The forearm of a robot rolls about its own length on a hub that ties it to a ring gear, through a crossed roller bearing of 90 bore and 16 width; distances count forward from the bearing's front face. Behind, the gear bears on the bearing's inner ring, ends inside its collar at −20.6 and has M6 clearance holes every 30° on a 78 circle; in front, a 105 mm lip seal runs at 7 to 19, and the forearm's face lies at 21, with a 105 pilot 2 deep and eight blind M6 threads on the same circle, at 30 and 60° in each quarter. A 62 mm cable tube passes through, its O-ring of 1.5 cord seals in the sleeve's bore at 14, and its 66 × 3 flange is clamped against the forearm; peak loads are 120 N m of torque and 610 N m of bending, oil stands behind the seal, and 1,000 are needed a year.

One steel sleeve can be journal, seal track and pilot at once. I turn it from hollow C45 bar, harden the track by induction, and grind it together with the journal.

The 90 journal runs back to −19.6, 1 mm short of the gear, so the screws clamp the bearing's inner ring. The 105 track runs on to the front face, and its last 2 mm centre the forearm.

The forearm's threads are blind, so its eight M6 screws come from behind, through gear and hub. Oil follows them to the front face, so that joint is closed with anaerobic flange sealant. Bending adds 4 × 610 / (8 × 0.078) = 3.9 kN to the most loaded one, under half of an M6's usual preload. Four M6 threads in the rear end, at the remaining holes, hold the gear before the forearm is fitted.

The 62.1 bore leaves a 14 mm wall, with 2.7 mm outside the holes under the bearing. A recess 3 mm deep takes the tube's flange flush.

The model, in OpenSCAD:

```openscad
// J4 hub.

$fn = 96;
eps = 0.5;

DRILL_POINT = 140;
SLIP = 0.02;

M6_PITCH = 1;
M6_TAP_DRILL = 5;
M6_CLEARANCE = 6.6;

J4_BEARING_WIDTH = 16;
TUBE_FLANGE_R = 33;
J4_BEARING_X = 73;
FOREARM_X = 112;
J4_HUB_X = J4_BEARING_X + J4_BEARING_WIDTH;
J4_HUB_END = -19.6;
J4_HUB_TOP = FOREARM_X - J4_HUB_X;
J4_HUB_BORE_R = 31.05;
J4_HUB_NECK_R = 45;
J4_HUB_R = 52.5 - SLIP;
J4_HUB_RECESS = 3;
J4_CIRCLE = 78;
RING_TAP_DEPTH = 12;
CHAMFER = 0.5;
SHOULDER_CHAMFER = 1;

module bolt_circle(d, count, first = 0) {
    for (k = [0 : count - 1])
        rotate([0, 0, first + k * 360 / count])
            translate([d / 2, 0, 0])
                children();
}

function drill_tip(d, angle = DRILL_POINT) = d / 2 / tan(angle / 2);

// A blind M6 thread, going up from z = 0
module tap(depth) {
    core = M6_TAP_DRILL / 2;
    r = 6 / 2;
    drilled = depth + 2.5 * M6_PITCH;
    rotate_extrude()
        polygon([
            [0, -eps],
            [r, -eps],
            [r, depth],
            [core, depth],
            [core, drilled],
            [0, drilled + drill_tip(M6_TAP_DRILL)]
        ]);
}

module hub() {
    recess_z = J4_HUB_TOP - J4_HUB_RECESS;
    rotate_extrude($fn = 288)
        polygon([
            [J4_HUB_BORE_R + CHAMFER, J4_HUB_END],
            [J4_HUB_NECK_R - CHAMFER, J4_HUB_END],
            [J4_HUB_NECK_R, J4_HUB_END + CHAMFER],
            [J4_HUB_NECK_R, 0],
            [J4_HUB_R - SHOULDER_CHAMFER, 0],
            [J4_HUB_R, SHOULDER_CHAMFER],
            [J4_HUB_R, J4_HUB_TOP - CHAMFER],
            [J4_HUB_R - CHAMFER, J4_HUB_TOP],
            [TUBE_FLANGE_R + 0.1, J4_HUB_TOP],
            [TUBE_FLANGE_R + 0.1, recess_z],
            [J4_HUB_BORE_R + CHAMFER, recess_z],
            [J4_HUB_BORE_R, recess_z - CHAMFER],
            [J4_HUB_BORE_R, J4_HUB_END + CHAMFER]
        ]);
}

difference() {
    hub();

    // ring gear screws
    translate([0, 0, J4_HUB_END])
        bolt_circle(J4_CIRCLE, 4)
            tap(RING_TAP_DEPTH);

    // forearm bolts: they stand in oil, so their threads are blind
    for (first = [30, 60])
        translate([0, 0, J4_HUB_END - eps])
            bolt_circle(J4_CIRCLE, 4, first)
                cylinder(d = M6_CLEARANCE, h = J4_HUB_TOP - J4_HUB_END + 2 * eps);
}
```
